The thumb of a robot hand presses goods against four fingers, with up to 48 N, and needs a soft, grippy face. Datum: the thumb's end joint, z to the tip, y toward the goods; mm.

The pad sits on an aluminium core: a plate whose front is at y −2.8, from z 6.1 to a round end at z 32, with a raised block up to y 0.7. The block is 13.6 wide at z 8.3 and 11 at z 26.5. The thumb's metal back carries on behind the plate, 16.7 wide at z 6, 17.2 from z 10.5 to 16 and 16.6 at z 21. Below z 6.0 the thumb is metal, with its front at y 9.6.

Goods may be cold, down to −20 °C, and have odd shapes. The pad must not peel off its core. 150 a year.

Silicone stays soft at −20 °C and grips dry goods well. I mould it straight onto the primed core. That bonds it over the whole plate and round the sides of the block, so a sideways pull meets the block's flanks as well as the bond.

The outside carries on the curve of the metal back, so there is no edge for goods to catch. Its front begins level with the metal at y 9.6, swells to 9.9 and falls to 9 at z 21, before a dome closes the tip at z 32. Over the block the rubber is about 9 mm thick in the middle, enough to wrap round a corner. Spread over the whole face, roughly 400 mm², 48 N is only 0.12 MPa.

The pad starts at z 6.1, 0.1 mm from the metal, so core and pad can be changed together. One small mould is enough for this piece.

The part in build123d (millimetres):

```python
"""Thumb pad."""

import itertools
import math
from build123d import *

LINK_T, LONG_T, DRIVE_T = 1.5, 2, 3
LINK_SLOT, LONG_SLOT, DRIVE_SLOT = [thick + 0.2 for thick in (LINK_T, LONG_T, DRIVE_T)]


def polar(radius, angle):
    return radius * math.cos(math.radians(angle)), radius * math.sin(math.radians(angle))


CORE_T = 1
CORE_BOSS = 4.5
CORE_WALL = 1.5
THUMB_TIP_L = 32
THUMB_PIN = polar(5.4, 25)
THUMB_SPRING_EYE = polar(4.6, 227)
THUMB_TIP = dict(rows=[(-6, 8, -9, 9.2), (0, 8.1, -9.4, 9.4), (5, 8.3, -9.9, 9.6), (10.5, 8.6, -10.4, 9.9), (16, 8.6, -10.6, 9.7), (21, 8.3, -10.3, 9)], length=THUMB_TIP_L, full=(2.3, 2.5), split=-3.8, nail=4.6, tab=4.6, pad=6.1,
                 screws=[(5.3, 9.8), (4, 25)], seat=3.7, sensor=(6.4, 13, 17.5, 4.5), pin=THUMB_PIN, gap=LONG_SLOT, slot=4.6, heel=[(-4.7, 0.3, 3), (-4.5, -5.2, 1.4), (1, -3, 2.5), (10, 3)], back=-7, wall=True, eye=THUMB_SPRING_EYE)
X = Vector(1, 0, 0)
Y = Vector(0, 1, 0)


def outline(*corners):
    """A polygon; a corner's third number rounds it."""
    with BuildSketch() as sketch:
        Polygon(*[c[:2] for c in corners], align=None)
        for u, v, *radius in corners:
            if radius:
                fillet(sketch.vertices().sort_by_distance((u, v, 0))[0], radius[0])
    return sketch.sketch


def across(sketch, x0, x1, mode=Mode.ADD, at=(0, 0)):
    """Extrudes a (y, z) profile from x0 to x1."""
    extrude(Plane.YZ.offset(x0) * Pos(*at) * sketch, x1 - x0, dir=X, mode=mode)


def through(sketch, y0, y1, mode=Mode.ADD):
    """Extrudes an (x, z) profile from y0 to y1."""
    extrude(Plane.XZ.offset(-y0) * sketch, y1 - y0, dir=Y, mode=mode)


def panel(u0, u1, v0, v1, radius=0):
    return outline(*[(u, v, radius) if radius else (u, v) for u, v in ((u0, v0), (u1, v0), (u1, v1), (u0, v1))])


def between(table, at):
    """Straight interpolation in a table whose rows rise in their first value."""
    k = min(max(sum(row[0] <= at for row in table) - 1, 0), len(table) - 2)
    a, b = table[k], table[k + 1]
    return [u + (v - u) * ((at - a[0]) / (b[0] - a[0])) for u, v in zip(a[1:], b[1:])]


def oval(half, back, front, full, mid, angle):
    """A point of a section that is fuller than an ellipse."""
    c, s = polar(1, angle)
    n, high = (full[1], front - mid) if s > 0 else (full[0], mid - back)
    r = (abs(c) ** n + abs(s) ** n) ** (-1 / n)
    return half * r * c, mid + high * r * s


def closed(points):
    return Wire([Edge.make_spline(points, periodic=True, parameters=list(range(len(points) + 1)))])


def even(rows, count=26):
    """Rows at even steps along the outline, with its corners eased."""
    run = [0, *itertools.accumulate(math.dist(a[:2], b[:2]) for a, b in zip(rows, rows[1:]))]
    table = [(s, *row) for s, row in zip(run, rows)]
    rows = [between(table, k * run[-1] / (count - 1)) for k in range(count)]
    return [rows[0], *[[(a + 2 * b + c) / 4 for a, b, c in zip(*three)] for three in zip(rows, rows[1:], rows[2:])], rows[-1]]


def limb(rows, full, mid, half=False):
    """The smooth body of a segment, or its +x half."""
    wires = []
    for z, *sizes in even(rows):
        if half:
            points = [Vector(*oval(*sizes, full, mid, a), z) for a in range(-90, 91, 15)]
            wires.append(Wire([Edge.make_spline(points, [X, -X]), Edge.make_line(points[-1], points[0])]))
        else:
            wires.append(closed([Vector(*oval(*sizes, full, mid, a), z) for a in range(0, 360, 15)]))
    return Solid.make_loft(wires)


def tip_body(tip):
    mid = tip["split"] + CORE_T / 2
    z, half, back, front = tip["rows"][-1]
    dome = [(z + (tip["length"] - z) * s, half * c, mid + (back - mid) * c, mid + (front - mid) * c) for c, s in (polar(1, a) for a in range(8, 88, 6))]
    return limb(tip["rows"] + dome, tip["full"], mid)


def core_blank(tip):
    (x0, z0), (x1, z1) = tip["screws"]
    z, half = tip["rows"][-1][:2]
    edge = [(between(tip["rows"], s)[0], s) for s in (tip["pad"], (tip["pad"] + z) / 2, z)] + [(half * c, z + (tip["length"] - z) * s) for c, s in (polar(1, a) for a in (22, 45, 68))]
    with BuildPart() as core:
        with BuildSketch(Plane.XZ.offset(-tip["split"])):
            with BuildLine():
                rim = Spline(*edge, (0, tip["length"]), *[(-x, s) for x, s in edge[::-1]])
                Line(rim @ 0, rim @ 1)
            make_face()
        extrude(amount=-CORE_T)
        corners = [(x0 + CORE_WALL, z0 - CORE_WALL), (x1 + CORE_WALL, z1 + CORE_WALL)]
        through(outline(*[(x, s, CORE_WALL) for x, s in corners], *[(-x, s, CORE_WALL) for x, s in corners[::-1]]), tip["split"], tip["split"] + CORE_BOSS)
    return core.part


tip = THUMB_TIP

with BuildPart() as rubber:
    add(tip_body(tip))
    across(panel(tip["split"] + CORE_T, 14, tip["pad"], 40), -10, 10, Mode.INTERSECT)
    add(core_blank(tip), mode=Mode.SUBTRACT)

result = rubber.part
```
